On each side of a hospital robot, a stop button and a small laser scanner sit on a thin side panel, 1.5 mm thick. People hit the button hard, so the panel needs support from the frame post behind it.

Measured from the point midway between the two devices, on the panel's inner face:
- the button, for a 22.3 mm hole, is 64 mm up;
- the scanner is 64 mm down, with M4 threads 20 mm ahead and behind, and its cable leaves through the middle;
- the post's front face is 76 mm to the rear; its slot, which takes M4 nuts at any height, is 19.5 mm inboard.

A push of 150 N on the button must not bend anything for good. The other side of the robot is a mirror image, and one part number should serve both. 60 a year.

An L-shaped bracket does the job: one leg lies on the post, the other behind the panel. It is laser cut and bent from 3.04 mm aluminium 5052, then anodised.

The leg behind the panel splits into two fingers, each 44 mm high. Both have the same holes, one of 22.3 mm and two of 4.5 mm. The plate is therefore symmetrical about its middle. Turned half round, it fits the other side with the button still on top, and the scanner's cable passes through the large hole.

The button stands 54 mm from the finger's root. With 150 N the moment is 8.1 N m, and a 44 x 3.04 mm section sees 120 MPa, against a yield of about 190 MPa. That leaves out any help from the panel. Two M4 screws, 70 mm apart, hold the other leg to the post.

The model, in build123d:

```python
"""Backing plate. Carries a stop button and a side laser on the rear post. Its two fingers are alike, so it serves both sides.

Drawn in its place on the right side: x points outward from the robot's middle, y forward and z up.
The point midway between the two devices, on the panel's inner face, is (296.48, -10, 0)."""

import math
from build123d import *

PANEL = 1.52
SHEET = 3.04
CLEAR = {3: 3.4, 4: 4.5, 5: 5.5, 6: 6.6, 8: 9, 12: 13}
HALF_W = 298
STOP_Z, SIDE_LASER_Z, SIDE_Y, SIDE_LASER_PITCH = 1384, 1256, -10, 40
BACKING_Z, BACKING_PITCH = (STOP_Z + SIDE_LASER_Z) / 2, 70
BEAM_Y = (-116, 215)
PROFILE = 30
REAR_POST = (277, BEAM_Y[0])
POST_FRONT = REAR_POST[1] + PROFILE
POST_INSIDE = REAR_POST[0] - PROFILE / 2
X, Y, Z = Vector(1, 0, 0), Vector(0, 1, 0), Vector(0, 0, 1)
UP = (Align.CENTER, Align.CENTER, Align.MIN)


def outline(corners):
    """A face from corners (x, y) or (x, y, radius)."""
    runs = []
    for k, corner in enumerate(corners):
        p, radius = Vector(corner[:2]), corner[2] if len(corner) > 2 else 0
        a, b = ((Vector(corners[n % len(corners)][:2]) - p).normalized() for n in (k - 1, k + 1))
        half = math.radians(a.get_angle(b)) / 2
        leg = radius / math.tan(half)
        runs.append((p + a * leg, p + (a + b).normalized() * (radius / math.sin(half) - radius), p + b * leg) if radius else (p,))
    edges = []
    for run, after in zip(runs, runs[1:] + runs[:1]):
        edges += [Edge.make_three_point_arc(*run)] if len(run) > 1 else []
        edges += [Edge.make_line(run[-1], after[0])] if (run[-1] - after[0]).length > 1e-6 else []
    face = Face(Wire(edges))
    return face if face.normal_at().Z > 0 else -face


def folded(points, t):
    """The section of a bent sheet that lies left of these points. A third number is the inside radius there; else it is t."""
    line = [Vector(p[:2]) for p in points]
    ways = [(b - a).normalized() for a, b in zip(line, line[1:])]
    near, far = [], []
    for k, p in enumerate(line):
        a, b = ways[max(k - 1, 0)], ways[min(k, len(ways) - 1)]
        q, turn = p + Z.cross(a + b) * (t / (1 + a.dot(b))), a.cross(b).Z
        r = points[k][2] if len(points[k]) > 2 else t
        near.append((p.X, p.Y, (r + t * (turn > 0)) * (abs(turn) > 1e-9)))
        far.append((q.X, q.Y, (r + t * (turn < 0)) * (abs(turn) > 1e-9)))
    return outline(near + far[::-1])


def prism(face, axis, start, end, mode=Mode.ADD):
    """Extrudes a face drawn as (x, y), (y, z) or (x, z) along the third axis."""
    plane = {"z": Plane.XY.offset(start), "x": Plane.YZ.offset(start), "y": Plane.XZ.offset(-start)}[axis]
    return extrude(plane * face, amount=abs(end - start), dir={"x": X, "y": Y, "z": Z}[axis] * math.copysign(1, end - start), mode=mode)


def at(point, way=Z, across=None):
    """A place whose z points this way."""
    return Location(Plane(Vector(point), x_dir=across or (X if abs(Vector(way).X) < 0.5 else Y).cross(Vector(way)).cross(Vector(way)) * -1, z_dir=way))


def holes(points, way, d, depth):
    """Holes from these points on a face, going this way."""
    with Locations(*[at(p, way) for p in points]):
        Cylinder(d / 2, depth, align=UP, mode=Mode.SUBTRACT)


def grid(along, across, centre=(0, 0)):
    return [(centre[0] + i * along / 2, centre[1] + k * across / 2) for i in (-1, 1) for k in (-1, 1)]


face, finger = HALF_W - PANEL, STOP_Z - BACKING_Z
half = [(POST_FRONT - 1, finger + 22), (SIDE_Y + 28, finger + 22, 12), (SIDE_Y + 28, finger - 22, 12), (POST_FRONT + 22, finger - 22, 10)]
with BuildPart() as plate:
    prism(folded([(REAR_POST[0] - 9, POST_FRONT), (face, POST_FRONT), (face, SIDE_Y + 28)], SHEET), "z", -finger - 22, finger + 22)
    prism(outline(half + [(p[0], -p[1], *p[2:]) for p in reversed(half)]), "x", POST_INSIDE, HALF_W, Mode.INTERSECT)
    holes([(face, SIDE_Y, z) for z in (-finger, finger)], -X, 22.3, SHEET)
    holes([(face, y, z) for y, z in grid(SIDE_LASER_PITCH, 2 * finger, (SIDE_Y, 0))], -X, CLEAR[4], SHEET)
    holes([(REAR_POST[0], POST_FRONT, k * BACKING_PITCH / 2) for k in (-1, 1)], Y, CLEAR[4], SHEET)

result = plate.part
```
